Front, left and rear walls of an extracted box round a furnace's syringe pump, ethanol can and mist chambers. Coordinates in mm from the lower front left corner: x right, y back, z up.

- A floor pan is welded in tight to hold spills.
- A housing floor at z 420 and a side panel at x 338.5 close the box. A frame rail and the panel's fold occupy x above 280, z above 388.
- Fans hang behind y 388, left of x 145.
- Front: hatch 298 x 276 centred at (160,150), M4 thumb screws at x 40 and 190, z 21 and 279.
- Rear: 80 mm duct at (55,270), welded on, drawing 100 m³/h. Three chambers, 1.6 kg each, backs at y 384.5, on M5 pairs 48 apart at x 135, 205, 275, z 206.
- Left (y,z): grommet holes 12 at (263,50), 20 at (350,370); M12 sensor necks at (205,370), (285,370).
- 20 a year.

Solvent may wet these walls and a pan is welded to them, so they are stainless 304, passivated after welding. One 1.5 mm sheet is laser-cut and folded to a U. Its two upright corners are bends, which cannot leak, and no tooling is needed for 20 a year.

The walls end 1 mm short of the housing floor and the side panel. These joints need no seal: the duct keeps the box under suction, so air leaks inward.

The chambers hang on the rear wall, whose right-hand edge would otherwise be free. A 20 mm lip folded outward there stiffens it without taking room inside.

The front opening is 280 x 240 mm. The hatch overlaps it by 9 mm at the sides and 18 mm above and below, where pressed-in M4 nuts take the thumb screws. The exhaust hole is 80 mm, the full bore of the duct.

Front and rear walls are notched at the upper right, 58.5 x 32 mm, to pass the frame rail and the panel's fold with 1 mm to spare.

CAD program (OpenSCAD, mm):

```openscad
// Feed box. Front, left and rear wall, which a lip stiffens for the mist chambers; the housing's floor is its roof, and the right panel its fourth side.

$fn = 96;
eps = 0.01;

CLEAR_5 = 5.5;
CLINCH_4 = 5.4;

function grid(us, vs) = [for (u = us, v = vs) [u, v]];
function row(count, pitch) = [for (k = [0 : count - 1]) (k - (count - 1) / 2) * pitch];
function shifted(spots, du, dv) = [for (spot = spots) spot + [du, dv]];

LENGTH = 1500;
CELL = 30;  // 30-series profile, slot 8
WIDE = 60;
CASTOR_H = 75;
FOOT_T = 15;
BASE_Z = CASTOR_H + FOOT_T;
SEAT_Z = 740;
SHEET = 1.5;
PANEL_GAP = 0.5;
GROMMET_D = 20;
BUSH_D = 12;
SWITCH_NECK = 12;
NOZZLE_X = [1365, 1295, 1435];
NOZZLE_Z = 536;
NOZZLE_ROOF = 10;
NOZZLE_SCREWS = grid(row(2, 48), [-NOZZLE_ROOF]);
BED_Z = BASE_Z + CELL;
PUMP_STAND = [280, 300, 200];
BOX_X = 1160;
BOX_Z = BED_Z + PUMP_STAND[2];
BOX_GAP = 1;
BOX_LIP = 20;
BOX_L = LENGTH - SHEET - BOX_GAP - BOX_X;
BOX_D = 386;
BOX_H = SEAT_Z - BOX_GAP - BOX_Z;
HATCH_AT = [160, 150];
HATCH_W = 280;
HATCH_H = 240;
HATCH_SCREWS = grid([-120, 30], row(2, 258));
EXHAUST_AT = [55, 270];
EXHAUST_BORE = 80;
PUMP_BUSH = [263, 50];
LEADS_BUSH = [350, 370];
MONITORS = [
    [205, 370],  // Exhaust switch
    [285, 370],  // Gas detector
];

module block(x0, x1, y0, y1, z0, z1) {
    translate([x0, y0, z0]) cube([x1 - x0, y1 - y0, z1 - z0]);
}

// Cutters from z0 to z1, with some overlap at both ends.
module holes(d, z0, z1, spots = [[0, 0]]) {
    for (spot = spots)
        translate([spot[0], spot[1], z0 - eps])
            cylinder(d = d, h = z1 - z0 + 2 * eps);
}

// Rectangles with round corners.
module pockets(width, height, z0, z1, radius, spots = [[0, 0]]) {
    for (spot = spots)
        translate([spot[0], spot[1], z0 - eps])
            linear_extrude(z1 - z0 + 2 * eps)
                offset(r = radius)
                    square([width - 2 * radius, height - 2 * radius], center = true);
}

function unit(v) = v / norm(v);

// Arc in the square corner at p, between its neighbours a and b.
function bend(a, p, b, radius) =
    let (u = unit(a - p), v = unit(b - p), steps = $fn / 4)
    [for (k = [0 : steps])
        let (t = 90 * k / steps)
        p + radius * (u * (1 - sin(t)) + v * (1 - cos(t)))];

// A closed outline through [u, v] or [u, v, corner radius].
module outline(points) {
    n = len(points);
    xy = [for (point = points) [point[0], point[1]]];
    polygon([
        for (i = [0 : n - 1])
            each len(points[i]) == 3
                ? bend(xy[(i + n - 1) % n], xy[i], xy[(i + 1) % n], points[i][2])
                : [xy[i]]
    ]);
}

// Sheet, bent at an inside radius of one thickness.
module folded() {
    inner = SHEET;
    outer = 2 * SHEET;
    linear_extrude(BOX_H)
        outline([
            [BOX_L, 0],
            [0, 0, outer],
            [0, BOX_D, outer],
            [BOX_L - SHEET, BOX_D, inner],
            [BOX_L - SHEET, BOX_D + BOX_LIP],
            [BOX_L, BOX_D + BOX_LIP],
            [BOX_L, BOX_D - SHEET, outer],
            [SHEET, BOX_D - SHEET, inner],
            [SHEET, SHEET, inner],
            [BOX_L, SHEET],
        ]);
}

rail = [LENGTH - WIDE - BOX_GAP - BOX_X, BOX_H - CELL - PANEL_GAP - SHEET];

difference() {
    folded();
    block(rail[0], BOX_L + eps, -eps, BOX_D + BOX_LIP + eps, rail[1], BOX_H + eps);

    // Front and rear wall
    rotate([90, 0, 0]) {
        pockets(HATCH_W, HATCH_H, -SHEET, 0, 10, [HATCH_AT]);
        holes(CLINCH_4, -SHEET, 0, shifted(HATCH_SCREWS, HATCH_AT[0], HATCH_AT[1]));
        holes(EXHAUST_BORE, -BOX_D, SHEET - BOX_D, [EXHAUST_AT]);
        for (x = NOZZLE_X)
            holes(CLEAR_5, -BOX_D, SHEET - BOX_D, shifted(NOZZLE_SCREWS, x - BOX_X, NOZZLE_Z - BOX_Z));
    }

    // Left wall
    rotate([90, 0, 90]) {
        holes(BUSH_D, 0, SHEET, [PUMP_BUSH]);
        holes(GROMMET_D, 0, SHEET, [LEADS_BUSH]);
        holes(SWITCH_NECK + 0.5, 0, SHEET, MONITORS);
    }
}
```
